Two hydraulic rods push up the moving frame of a forklift mast. The piece wanted here caps that frame: it takes the rods' push and passes it to the chain wheels below.

Datum: centre-line, rear faces of the frame's two channels.
- Channels, welded on below: from 246 to 284 out, 0 to 103 ahead.
- Rods of 30 mm at ±355, 45 ahead, 17 kN up each. A 17 mm sleeve on each rod's end passes through, between washers of 37, and must float at least 2 mm sideways.
- Chain-wheel plates, welded on below: 162 to 174 and 206 to 218 out, 3 to 71 ahead; 16.5 kN down on each pair.
- A cable pulley's lug below, with M6 threads at -109, 29 and 53 ahead.
- Stay within 410 of the centre and 190 ahead.
- 300 a year, indoors.

The rods push outside the chain wheels, so the piece is a beam in bending: 17 kN x 165 mm = 2.8 kN m between the wheels. I make it a flat bar of S355, 770 x 115 x 35 mm. That gives 2.8 million / (115 x 35² / 6) = 119 MPa, and about 140 through the two pulley screws' holes. At 25 mm thick it would be twice that.

The bar is flame-cut. It covers the channels' full depth for their welds. Its front corners slope back outside the channels, where little moment is left.

The rod holes are 22 mm, so each sleeve floats 2.5 mm all round and the frame can push the rods sideways only by the washers' friction, some 1.7 kN at a coefficient of 0.1. The washers still bear on about 700 mm², at 24 MPa. The pulley's screws are countersunk in the top. Edges are broken before welding.

The model, in CadQuery:

```python
"""Mast crown. x runs from the centre-line and y ahead; the channels' rear faces lie at y = 725, and the underside at z = 0."""

import cadquery as cq

CLEAR = {3: 3.4, 4: 4.5, 5: 5.5, 6: 6.6, 8: 9, 10: 11, 12: 13.5, 16: 17.5, 20: 22}
RAIL_W = 103
RAIL_Y = 725
RAIL_FRONT = RAIL_Y + RAIL_W
INNER_X = 284
CROWN_T = 35
RAM_X = 355
RAM_Y = 770
ROD_SLEEVE = 17
ROD_FLOAT = 2.5
LUG_T = 12
LOOP_X = -126
PULLEY_Y = 766
PULLEY_W = 22
PULLEY_LUG_SCREW = 12
SIDES = (1, -1)


def paired(*corners):
    """Corners or places on the right, and their mirror images on the left."""
    return [*corners, *[(-x, y) for x, y in reversed(corners)]]


PULLEY_LUG_SCREWS = [(LOOP_X + (PULLEY_W + LUG_T) / 2, PULLEY_Y + way * PULLEY_LUG_SCREW) for way in SIDES]


def make_mast_crown():
    return (
        cq.Workplane("XY")
        .polyline(paired((RAM_X + 30, RAIL_Y - 12), (RAM_X + 30, RAM_Y + 30), (INNER_X + 10, RAIL_FRONT)))
        .close()
        .extrude(CROWN_T)
        .edges("|Z and (<X or >X)")
        .fillet(14)
        .edges("|Z and >Y")
        .fillet(20)
        .faces(">Z")
        .workplane(origin=(0, 0, CROWN_T))
        .pushPoints(paired((RAM_X, RAM_Y)))
        .hole(ROD_SLEEVE + 2 * ROD_FLOAT)  # the rods' ends float, so that the rollers take the load's moment
        .faces(">Z")
        .workplane(origin=(0, 0, CROWN_T))
        .pushPoints(PULLEY_LUG_SCREWS)
        .cskHole(CLEAR[6], 2 * 6.72, 90)
    )


result = make_mast_crown()
```
